- This part is the outer side wall of a corner box in a robot's welded mild-steel frame. The box holds one wheel's steering bearings.
- Datum: the vertical steering axis and the frame's top face.
- Top plate: 5 mm thick, flush with the top face. Its outer edge runs 107 mm outside the axis, from 229 mm on the side of the robot's middle to 185 mm on the other.
- Bottom plate: 8 mm thick, its underside 162 mm below the top face. Its outer edge is also 107 mm out, and runs 80 mm to each side of the axis.
- Load: a kerb hit pushes the two plates in opposite directions along the robot, with 19 kN at the bottom and 15 kN at the top. The frame's girder takes part of it.
- Outdoors, coated after welding.
- 80 a year.

The two plates want to slide past each other, so the wall has to work in shear. A flat sheet welded to both edges does that. If it took the full 19 kN along the bottom plate's 160 mm edge, 3 mm of sheet would see 19,000/(160 × 3) = 40 MPa. Plain S235 is enough, and matches the plates for welding.

The blank is laser-cut, 415 × 160 mm, without folds. Its length follows the top plate's edge. Its height starts flush with the top face and ends 2 mm above the bottom plate's underside, so it still backs 6 of that plate's 8 mm.

The corners have a 2 mm radius. A 50 mm hole sits at half height, 107.5 mm to one side of the blank's middle.

The model, in build123d:

```python
"""Side skirt.

Drawn flat: x runs along the robot, y is up, and z = 0 is half the thickness. The origin is the blank's middle,
80 mm below the frame's top face and 22.5 mm from the steering axis toward the robot's middle.
"""

from build123d import *

FRAME_Y = 990
FRAME_LOW = 930
FRAME_TOP = 1090
SKIRT_T, CORNER_GAP, SKIRT_HOLE_D, SKIRT_HOLE_Y = 3, 40, 50, 635
SKIRT_H = FRAME_TOP - FRAME_LOW
SIDE_SKIRT_Y = 535
SIDE_SKIRT_MID = (SIDE_SKIRT_Y + FRAME_Y - CORNER_GAP) / 2
length = 2 * (SIDE_SKIRT_MID - SIDE_SKIRT_Y)
hole = SKIRT_HOLE_Y - SIDE_SKIRT_MID

with BuildPart() as plate:
    with BuildSketch():
        RectangleRounded(length, SKIRT_H, 2)
        if hole is not None:
            with Locations((hole, 0)):
                Circle(SKIRT_HOLE_D / 2, mode=Mode.SUBTRACT)
    extrude(amount=SKIRT_T / 2, both=True)

result = plate.part
```
